Background: a servo's output gear is hollow at the top. This part fits into it and carries the user's horn.

Requirements, with heights from the gear's top rim:
- Gear bore: 4 mm for the first 3 mm down, then 3.5 mm from 3.6 to 5.85 mm down, with a 3.8 mm drilled relief between them. The gear's outside there runs in a ball bearing, so its thin upper wall must not be spread.
- Horn: standard 25-tooth spline, 5.9 mm outside, held by an M2.5 screw from above. The horn must sit clear of the rim.
- Height above the rim: 4.5 mm at most.
- Torque up to 0.52 N m in both directions, with 52 N sideways about 2.3 mm above the rim.
- No hob can cut the spline beside the bearing seat if both are one piece.
- 100,000 a year, dry surroundings.

Drawn brass rod comes with the 25 teeth already on it, so the spline needs no cutting. The rest is turned away, which suits 100,000 a year.

The teeth are left for 3.3 mm at the top. They end 0.65 mm above the rim, at a 5 mm neck, so the horn can sit clear of it.

Inside the gear, a 3.99 mm pilot slides in the 4 mm bore and supports the shaft against side load without spreading the thin wall. Below it a 3.53 mm seat, to be knurled, presses into the 3.5 mm bore over about 1.9 mm and carries the torque. It is the weakest section: 16 × 520 / (π × 3.53³) = 60 MPa in shear, which brass bears easily.

The M2.5 thread is 4.5 mm deep. Its drilled hole ends above the seat, so the seat stays solid and keeps its grip.

CAD program (build123d, mm):

```python
"""Spline shaft. Cut from drawn 25-tooth rod and pressed into the output gear, as no hob runs out beside the journal"""

from math import cos, radians, sin, tan
from build123d import *

lead_in, entry = 0.1, 0.3  # chamfers: where the wall is thin, and where a part must find its way
end_play = 0.1
seat_tight = 0.03
spline_d, spline_root_d, spline_teeth, spline_over = 5.9, 5.3, 25, 0.06  # 25T servo horn spline
spline_z, spline_top, spline_chamfer, neck_d = 30.4, 33.7, 0.5, 5
horn_thread, horn_pitch, horn_thread_l, horn_hole_l, horn_sink_d = 2.5, 0.45, 4.5, 5.4, 3  # M2.5 horn screw
journal_top = 29.75
hub_bore = 3.5
pilot_bore = 4
pilot_l = 3
pilot_play = 0.01
shaft_z = 24
drill_point = 118


def polar(r, angle, about=(0, 0)):
    return about[0] + r * cos(radians(angle)), about[1] + r * sin(radians(angle))


def spline_corners():
    """Corners of the horn spline's vee teeth, which run out just beyond its diameter."""
    return [polar(spline_root_d / 2 if k % 2 else spline_d / 2 + spline_over, k * 180 / spline_teeth) for k in range(2 * spline_teeth)]


def turned(profile):
    """The half section of a turned piece, from its corners (radius, z)."""
    with BuildSketch(Plane.XZ) as section:
        Polygon(*profile, align=None)
    return section.sketch


def point_length(drill_d):
    return drill_d / 2 / tan(radians(drill_point / 2))


def drilled(drill_d, z0, z1):
    """The half section of a blind drilled hole, at full size from z0 to z1."""
    tip = z1 + point_length(drill_d) * (1 if z1 > z0 else -1)
    return turned([(0, z0), (drill_d / 2, z0), (drill_d / 2, z1), (0, tip)])


def shaft_profile():
    """Outside of the spline shaft, from the seat's end at z = 0 up to the spline's top."""
    seat_r, pilot_r, pilot_z = (hub_bore + seat_tight) / 2, (pilot_bore - pilot_play) / 2, journal_top - pilot_l + end_play
    outline = [(seat_r - entry, shaft_z), (seat_r, shaft_z + entry), (seat_r, pilot_z), (pilot_r, pilot_z + 2 * lead_in), (pilot_r, journal_top),
               (neck_d / 2, journal_top), (neck_d / 2, spline_z), (spline_d / 2, spline_z + 2 * lead_in),
               (spline_d / 2, spline_top - spline_chamfer), (spline_d / 2 - spline_chamfer, spline_top)]
    return [(r, z - shaft_z) for r, z in outline]


length = spline_top - shaft_z  # the seat's straight knurl is left smooth here
with BuildPart() as shaft:
    with BuildSketch():
        Polygon(*spline_corners(), align=None)
    extrude(amount=length)
    revolve(turned([(0, 0), *shaft_profile(), (0, length)]), Axis.Z, mode=Mode.INTERSECT)
    with Locations((0, 0, length)):
        CounterSinkHole(horn_thread / 2, horn_sink_d / 2, horn_thread_l, 90)
    revolve(drilled(horn_thread - horn_pitch, length, length - horn_hole_l), Axis.Z, mode=Mode.SUBTRACT)

result = shaft.part
```
